Between an encoder's turning shaft and the snap dome of its switch sits this small loose piece, which passes on the press.

Heights are from the shaft's lower end at rest.

- Dome: 5.5 mm across, 4 N, crown at −1.09 mm, travel 0.25 mm. It flattens onto a contact 1.4 mm across.
- The shaft must move down 0.25 mm before it meets this piece, then carry it along.
- The shaft's end is 2.6 mm wide between two flats. It has a 1.5 mm socket, 4.5 mm deep.
- A 1.4 mm coil spring, 3.0 mm long in place, stands between the socket's floor and this piece, pressing with 0.7 N.
- The shaft turns endlessly while the dome stays still.
- Clear opening above the dome: 4.8 mm.
- Up to 100 N; 20,000 presses.
- Dropped in by machine; 3,000,000 a year.

Since the shaft turns and the dome doesn't, something here must slip. Acetal does so quietly against both metals, and it moulds as a simple round piece, parted at the shoulder.

A stem, 1.35 mm across and 1.75 mm long, slides in the socket with 0.15 mm of play. At rest 1.5 mm of it is inside, which leaves the spring its 3.0 mm. A small chamfer at the top helps it in.

The head is 2.4 mm across, so it stays within the shaft's 2.6 mm end and gives the shoulder that the shaft lands on. Its top lies 0.25 mm below the shaft at rest. It is 0.84 mm high: a 0.4 mm rim, then a cone down to a flat tip.

The tip is 1.4 mm across, the same as the contact under the dome, so the force passes straight through. At 100 N it sees 100 / 1.54 = 65 MPa, acceptable for a rare overload but to be tested.

The model, in OpenSCAD:

```openscad
/*
Push pad, stem up.

The model's z = 0 is the shoulder, 0.25 mm below the shaft's lower end at rest.
The values named ..._z are heights above the circuit board that the encoder sits on.
*/

$fn = 96;

shoulder_break = 0.1;
shaft_end_z = 2.4;
switch_z = 1.0;
dome_t = 0.06;
dome_rise = 0.25;
take_up = 0.25;  // until the shaft's end meets the pad; it takes up the tolerances of the stack
pad_d = 2.4;
pad_tip_d = 1.4;
pad_rim = 0.4;
stem_d = 1.35;
stem_l = 1.75;
pad_z = shaft_end_z - take_up;
crown_z = switch_z + dome_rise + dome_t;

module pad() {
    rotate_extrude()
        polygon([
            [0, crown_z - pad_z],
            [pad_tip_d / 2, crown_z - pad_z],
            [pad_d / 2, -pad_rim],
            [pad_d / 2, 0],
            [stem_d / 2, 0],
            [stem_d / 2, stem_l - shoulder_break],
            [stem_d / 2 - shoulder_break, stem_l],
            [0, stem_l],
        ]);
}

pad();
```
